The tray on a toy robot's tail has two hollow arms with the head pivoted between them, and this part closes the left arm and completes the head's bearing. Measured from the tray's mid-plane and the pivot's axis, the arm lies 10.3 to 18.1 mm out and from 5.3 mm ahead to 45 mm behind; the head's 2.6 mm pin reaches 13.5 mm out and rests in a half-round saddle below; two posts, 13.8 mm out and 6.7 and 13.3 mm behind, end level with the axis and have sockets 3.3 mm deep for 1.6 mm pins, each with three thin ribs that leave 1.52 mm and grip the pin over 1.5 mm. The arm's rim, on which the cover closes, runs straight between points 4.9, 2.2, 5.7, 6.4 and 2.6 mm below the axis, at 5.2 mm ahead of it and 14, 27.5, 37 and 42.3 mm behind. A solar panel's edge runs 15 mm out, its front corner 17 mm behind the axis and 0.5 mm below it; a child turns the head, which should stay put with about 3 mN m shared by two bearings, and 200,000 covers are made a year.

The saddle carries the pin from below, so the cover has to be the bearing's cap. Its groove is cut to 2.52 mm for the 2.6 mm pin, and the slight squeeze gives the head its friction. The roof is only 1.2 mm thick, about as deep as the groove, so a half-round hump over the pin gives the cap its strength.

Two 1.6 mm pins enter the posts by 3.0 mm and hold the cover against the pin's push. Two also fix its direction.

The cover is a thin ABS shell with a roof and outer and front walls. At the head it spans the arm's whole width. Further back it narrows to a strip that starts 15.1 mm out, beside the panel, so it shades little of the cells. The slanting edge between them overlaps the panel's front corner and keeps it from lifting out. The crown's edges are chamfered by 0.6 mm. A tapered post of 2.7 mm stands on top.

The model, in build123d:

```python
"""Tray cover left.

X runs outward from the tray's mid-plane, Y rearward and Z up. The origin lies 19.7 mm behind and 7.5 mm below the pivot's axis, which is at HEAD_AT (Y, Z).
"""

import math
from functools import cache
from build123d import *

WALL, DRAFT, RIB_DRAFT = 1.2, 1, 0.6
TIGHT = 0.08
LEAD = 0.3
PIN = 1.6
COVER = [(-26.3, -2.7), (-25.1, -2.7), (-25, 2.7), (-5.7, 5.4), (7.8, 1.9), (17.3, 1.2), (21.9, 4.5), (21.8, 5.3), (7.7, 7.4), (-4.6, 8.7), (-26.1, 8.7)]
COVER_ROOM = [(-25.2, -4), (20.6, -4), (20.5, 4.3), (7.6, 6.2), (-4.5, 7.5), (-25, 7.5)]
TRAY_W = 18.1
TRAY_GAP = 10.3
COVER_PLAN = [(TRAY_GAP, -28), (TRAY_W, -28), (TRAY_W, 24), (15.1, 24), (15.1, 3), (TRAY_GAP, -4)]
COVER_PINS = [(13.8, -13), (13.8, -6.4)]
COVER_POST = (15.4, 1)
HEAD_AT = (-19.7, 7.5)
HEAD_PIN = 2.6
CUT, KEEP = Mode.SUBTRACT, Mode.INTERSECT


def turned(point, angle, about=(0, 0)):
    c, s = math.cos(math.radians(angle)), math.sin(math.radians(angle))
    return about[0] + c * point[0] - s * point[1], about[1] + s * point[0] + c * point[1]


def heading(a, b):
    return math.degrees(math.atan2(b[1] - a[1], b[0] - a[0]))


def lean(height, angle=DRAFT):
    return abs(height) * math.tan(math.radians(angle))


def box(x0, x1, y0, y1):
    return [(x0, y0), (x1, y0), (x1, y1), (x0, y1)]


def inset(outline, by):
    """The outline with each side moved in."""
    sides = list(zip(outline, outline[1:] + outline[:1]))
    way = math.copysign(1, sum(a[0] * b[1] - a[1] * b[0] for a, b in sides))
    normals = [turned((0, way), heading(a, b)) for a, b in sides]
    mitres = [(m[0] + n[0], m[1] + n[1], 1 + m[0] * n[0] + m[1] * n[1]) for m, n in zip(normals[-1:] + normals, normals)]
    return [(x + by * u / k, y + by * v / k) for (x, y), (u, v, k) in zip(outline, mitres)]


def ring(outline, z, corner=0):
    wire = Wire.make_polygon([(x, y, z) for x, y in outline])
    if not corner:
        return wire
    edges, ends = [], []
    for a, b, c in zip(outline[-1:] + outline, outline, outline[1:] + outline[:1]):
        a, b, c = Vector(*a, z), Vector(*b, z), Vector(*c, z)
        back = min(corner, (a - b).length * 0.4, (c - b).length * 0.4)
        ends.append((b + (a - b).normalized() * back, b + (c - b).normalized() * back, b - a))
    for (start, end, way), (following, _, _) in zip(ends, ends[1:] + ends[:1]):
        edges += [Edge.make_tangent_arc(start, way, end), Edge.make_line(end, following)]
    return Wire(edges)


def hull(levels, corner=0, ruled=True):
    """A loft through outlines, each given with its height."""
    return Solid.make_loft([ring(outline, z, corner) for z, outline in levels], ruled)


def slab(outline, z0, z1, bevel=0, wall=0, draft=DRAFT, corner=0):
    """A block that narrows from z0 to z1, its far edge bevelled. With wall: the room inside it, open at z0."""
    way = math.copysign(1, z1 - z0)
    top, bevel = z1 - way * wall, max(bevel - 0.6 * wall, 0)
    levels = [(z0 - way * bool(wall), wall - lean(bool(wall), draft)), (top - way * bevel, wall + lean(top - way * bevel - z0, draft))]
    levels += [(top, levels[1][1] + bevel)] * bool(bevel)
    return hull([(z, inset(outline, by)) for z, by in levels], corner)


def across(outline, x0, x1):
    """A side view, drawn out from x0 to x1."""
    return Solid.extrude(Face(Wire.make_polygon([(x0, y, z) for y, z in outline])), (x1 - x0, 0, 0))


def post(at, d, z0, z1, draft=DRAFT):
    """A boss or core pin, d across at z0 and narrowing toward z1."""
    foot = Plane((*at, z0), x_dir=(1, 0, 0), z_dir=(0, 0, z1 - z0))
    return Solid.make_cone(d / 2, d / 2 - lean(z1 - z0, draft), abs(z1 - z0), foot) if draft else Solid.make_cylinder(d / 2, abs(z1 - z0), foot)


def lathe(profile, at, z0, z1):
    foot = Plane((*at, z0), x_dir=(1, 0, 0), z_dir=(0, 0, z1 - z0))
    return foot * Solid.revolve(Face(Wire.make_polygon([(r, 0, z) for r, z in profile])), 360, Axis.Z)


def peg(at, d, z0, z1):
    """A pin with a lead-in at z1."""
    high, lead = abs(z1 - z0), min(LEAD, d / 8)
    return lathe([(0, 0), (d / 2, 0), (d / 2, high - LEAD), (d / 2 - lead, high), (0, high)], at, z0, z1)


def rod(start, way, d, length):
    return Solid.make_cylinder(d / 2, length, Plane(start, z_dir=way))


@cache
def make_tray_cover_left():
    y, z = HEAD_AT
    with BuildPart() as cover:
        add(across(COVER, 9, 20))
        add(slab(COVER_PLAN, -3, 10, draft=RIB_DRAFT), mode=KEEP)
        crown = [e for e in cover.edges() if e.bounding_box().min.Z > 5.2 and e.center().Z > 6 and (e.center().X > TRAY_W - 0.5 or e.center().Y < -26)]
        chamfer(crown + [e for e in cover.edges() if e.center().X > TRAY_W - 0.5 and e.center().Y < -26 and e.length > 8], 0.6)
        with BuildPart(mode=CUT):
            add(across(COVER_ROOM, 9, 20))
            add(slab(box(8, TRAY_W - WALL + 0.1, -30, 30), -5, 10, draft=RIB_DRAFT), mode=KEEP)
        with BuildSketch(Plane.YZ.offset(TRAY_GAP + 0.1)):
            with Locations((y, z + 1.4)):
                Circle(2.6)
            split(bisect_by=Plane.XZ.offset(-z - 1), keep=Keep.BOTTOM)
        extrude(amount=4.6)
        add(rod((9, y, z), (1, 0, 0), HEAD_PIN - TIGHT, TRAY_GAP - 9 + 3.6), mode=CUT)
        add([peg(at, PIN, z + 0.5, z - 3) for at in COVER_PINS])
        add(post(COVER_POST, 2.7, 7.4, 12.4, 4))
    return cover.part


result = make_tray_cover_left()
```
